A jack stand's toothed column is held by this part, which turns on a 12.7 mm shaft between cheeks 27.2 mm apart. From the shaft's axis, the tooth tips are 20.3 mm inboard and the held tooth's level underside is 27.5 mm up. Each notch is 6.1 mm deep with an R3 root; below it, from 5.8 to about 7.5 mm under the tooth, is a seat 12 degrees off upright.

Under load the column shifts 0.9 mm away, and the part follows by turning about 3 degrees further. It then carries 13.35 kN from the tooth, 18.9 kN along its length. A 4 mm spring pin ties it to the shaft, square to that thrust, and must carry none of it. The pin does pass on a hand's 31 N·m. Unloaded, the part must drop in by itself, and a tooth should find almost nothing to perch on. Quantity: 40,000 a year.

The load runs as a strut from notch to shaft, so the part is a stout hub with a short nose, sand cast in ductile iron. Only the bore and the pin hole are drilled. It is 25 mm wide, 1.1 mm clear of each cheek, and bears on the shaft at 18,900/(12.7 × 25) = 60 MPa.

The nose is cut for the loaded pose: its top and front allow for the 3 degrees, so they lie flat on tooth and seat when it matters. From 2.8 mm under the tooth a crown curves down to suit the round root, and it ends in a tip of only R0.5, which leaves a tooth little to perch on.

The bore is 12.8 mm, drilled 0.05 mm off the pin's centre along the thrust. Its loaded side therefore already lies on the shaft, and the pin is passed by. The 26 mm hub leaves about 6.6 mm of iron round the bore. A belly 1.5 mm outside the tooth tips backs the column if it tilts.

The part in CadQuery (millimetres):

```python
"""Pawl. A casting parted on y = 0."""

from math import acos, atan2, cos, hypot, pi, radians, sin, tan
import cadquery as cq

SHANK_W = 36
PLAY = 0.9  # a side
COLLAR_T = 4.76
COLLAR_BACK = -29.5
PIVOT_X = 32.5
PIVOT_Z = 197
COLUMN_X = COLLAR_BACK + COLLAR_T + PLAY + SHANK_W / 2
TOOTH_TIPS_X = COLUMN_X + SHANK_W / 2
COLUMN_Z, CLICKS = 66, 3  # height of its foot; teeth above its lowest locked height
DRAFT = 1
PITCH, NOTCHES, FIRST_NOTCH = 17.5, 11, 36  # to the flat underside of the lowest tooth
NOTCH_DEPTH = 5.8
TOOTH_R = 4
SEAT_SLOPE = 12
PAWL_W, HUB_R, PAWL_EDGE_R, TIP_R = 25, 13, 1, 0.5
NOSE_L, NOSE_H, NECK_DROP, NECK_R, BELLY_GAP, BELLY_R = 9, 8.5, 5.5, 8, 1.5, 12
NOSE_TILT = 3  # the load pushes the column to the back wall and turns the pawl so far; both faces of the nose allow for it
CROWN_IN, TIP_DROP = 2.8, 1.2  # the crown starts so far under a tooth, and falls so far to the tip
PAWL_BORE = 12.8  # pinned with its loaded side down on the shaft, so that the load passes the pin by
NOSE_X = TOOTH_TIPS_X - NOTCH_DEPTH - PIVOT_X
BELLY_X = TOOTH_TIPS_X + BELLY_GAP - PIVOT_X
NOSE_Z = COLUMN_Z + FIRST_NOTCH + (NOTCHES - 1 - CLICKS) * PITCH - PIVOT_Z
CROWN_X, HEEL_X = TOOTH_TIPS_X - CROWN_IN - PIVOT_X, NOSE_X + NOSE_H * tan(radians(SEAT_SLOPE))
CROWN, NOSE_BACK = (CROWN_X, NOSE_Z), (NOSE_X + NOSE_L, NOSE_Z - (NOSE_X + NOSE_L - CROWN_X) * tan(radians(NOSE_TILT)))
TIP = (HEEL_X - (NOSE_H - TIP_DROP) * tan(radians(SEAT_SLOPE - NOSE_TILT)), NOSE_Z - TIP_DROP)
HEEL = (HEEL_X, NOSE_Z - NOSE_H)
NECK = (BELLY_X, NOSE_Z - NOSE_H - NECK_DROP)
BELLY = (BELLY_X, -HUB_R)
ROD_D = 12.7
PAWL_PIN_D = 4
PIN_ANGLE = 45  # above level: square to the pawl's thrust, so that the hole lies on the shaft's neutral axis
BORE_CENTRE = cq.Vector(sin(radians(PIN_ANGLE)), 0, -cos(radians(PIN_ANGLE))) * ((PAWL_BORE - ROD_D) / 2)  # of the pawl, off the shaft's axis


def rounded(before, corner, after, r):
    """The start, middle and end of the arc that rounds a corner of an outline."""
    corner = cq.Vector(*corner)
    u = (cq.Vector(*before) - corner).normalized()
    v = (cq.Vector(*after) - corner).normalized()
    inward = (u + v).normalized()
    half = u.getAngle(v) / 2
    points = (
        corner + u * (r / tan(half)),
        corner + inward * (r / sin(half) - r),
        corner + v * (r / tan(half)),
    )
    return [(p.x, p.y) for p in points]


def hub_tangent(x, z):
    """Where a line from (x, z) touches the outer side of the pawl's hub, in radians."""
    return atan2(z, x) - acos(HUB_R / hypot(x, z))


drilled = True

back = hub_tangent(*NOSE_BACK)
hub_top, hub_bottom = (HUB_R * cos(back), HUB_R * sin(back)), (0, -HUB_R)
hub_mid = (back - pi / 2) / 2

nose_arc = rounded(hub_top, NOSE_BACK, CROWN, NECK_R)
heel_arc = rounded(TIP, HEEL, NECK, TOOTH_R)
neck_arc = rounded(HEEL, NECK, BELLY, NECK_R)
belly_arc = rounded(NECK, BELLY, hub_bottom, BELLY_R)

outline = (
    cq.Workplane("XZ")
    .moveTo(*hub_top)
    .lineTo(*nose_arc[0]).threePointArc(*nose_arc[1:])
    .lineTo(*CROWN)
    .tangentArcPoint(TIP, relative=False)
    .lineTo(*heel_arc[0]).threePointArc(*heel_arc[1:])
    .lineTo(*neck_arc[0]).threePointArc(*neck_arc[1:])
    .lineTo(*belly_arc[0]).threePointArc(*belly_arc[1:])
    .lineTo(*hub_bottom)
    .threePointArc((HUB_R * cos(hub_mid), HUB_R * sin(hub_mid)), hub_top)
    .close()
    .val()
)

# half of the casting, drafted from the parting plane to its side
side = outline.offset2D(-PAWL_W / 2 * tan(radians(DRAFT)), "intersection")[0]
side = side.moved(cq.Location((0, -PAWL_W / 2, 0)))
casting = (
    cq.Workplane(obj=cq.Solid.makeLoft([outline, side], True))
    .faces("<Y").edges().fillet(PAWL_EDGE_R)
)
casting = (
    casting.edges()
    .filter(lambda edge: edge.Length() > PAWL_W / 3)
    .sort(lambda edge: edge.Center().x)[0]
    .fillet(TIP_R)
)
casting = casting.mirror("XZ", union=True)

if drilled:
    bore = cq.Workplane("XZ", origin=BORE_CENTRE).circle(PAWL_BORE / 2).extrude(PAWL_W, both=True)
    pin_axis = (cos(radians(PIN_ANGLE)), 0, sin(radians(PIN_ANGLE)))
    pin_hole = (
        cq.Workplane(cq.Plane((0, 0, 0), (0, 1, 0), pin_axis))
        .circle(PAWL_PIN_D / 2)
        .extrude(2 * PAWL_W, both=True)
    )
    casting = casting.cut(bore).cut(pin_hole)

result = casting
```
